Job: hide the rear of a robot's elbow drive, and the cable that leaves it, under a round cap. Datum: the drive's axis, with z = 0 on its flat rear cover.

- The drive's cover is 72 mm across. Four M2 screws on a 66.5 mm circle must stay within reach for service, so the cap has to come off without tools and leave no fixing behind.
- A cable 2 mm thick leaves the centre of the cover, bends over about 5 mm above it and runs out to one side, up the arm.
- The sleeve round the cap has an opening of 68 mm, and its surface lies about 13 mm above the cover. It slopes down towards the front, where about 130° of the opening's rim is cut away to make room for the bent forearm. The cap may stand up to 3 mm proud.
- People and furniture will brush against it.
- 120 a year.

Peel-off tape is the fixing, since it needs no holes in the drive's cover and lets go by hand. The tape needs a flat to hold on, so the skirt is 5 mm thick and stands on the cover as a ring from 56 to 66 mm across.

At 66 mm the cap has 1 mm of air in the sleeve. It is 14 mm high, about 1 mm proud of the sleeve's surface at its highest, with its top edge bevelled by 2 mm so that it doesn't catch. At the front, where the sleeve is cut away, the skirt stands bare on the drive's cover by its whole height; a knock from there presses the cap back against the sleeve. The top is 2 mm thick, which leaves 12 mm inside for the cable to bend over.

A notch 12 mm wide and 9 mm high lets the cable out through one side of the skirt. Turning the cap points the notch up the arm, so one shape serves both elbows.

A plain skirt would give nothing to lift the cap by: the sleeve hides most of it, and the bare front would be smooth. So the foot of the skirt has a recess for a fingernail, 16 mm wide, 2 mm high and 3 mm deep, which leaves 2 mm of skirt behind it. The tape is cut to the outline of the foot, to keep the recess free. There is one on each side, square to the notch, so that one lies at the front on either elbow, within reach when the arm is straight.

It is sintered in PA12 and painted black.

The model, in CadQuery:

```python
"""Outer elbow cap. It stands on the drive's cover, and its notch for the cable points to -x. With outer = False the program draws a smaller cap, which is not this part."""

import cadquery as cq

ELBOW_CAP = 66

outer = True

d, height = (ELBOW_CAP, 14) if outer else (52, 6)
cap = (
    cq.Workplane("XY")
    .circle(d / 2)
    .extrude(height)
    .faces(">Z")
    .edges()
    .chamfer(2)
    .cut(cq.Workplane("XY").circle(d / 2 - 5).extrude(height - 2))
    .cut(cq.Workplane("XY").center(-d / 2, 0).rect(d, 12).extrude(9 if outer else height - 2))
)
if outer:  # a recess for a fingernail on each side; one lies at the front on either elbow
    cap = cap.cut(cq.Workplane("XY").pushPoints([(0, -d / 2), (0, d / 2)]).rect(16, 6).extrude(2))

result = cap
```
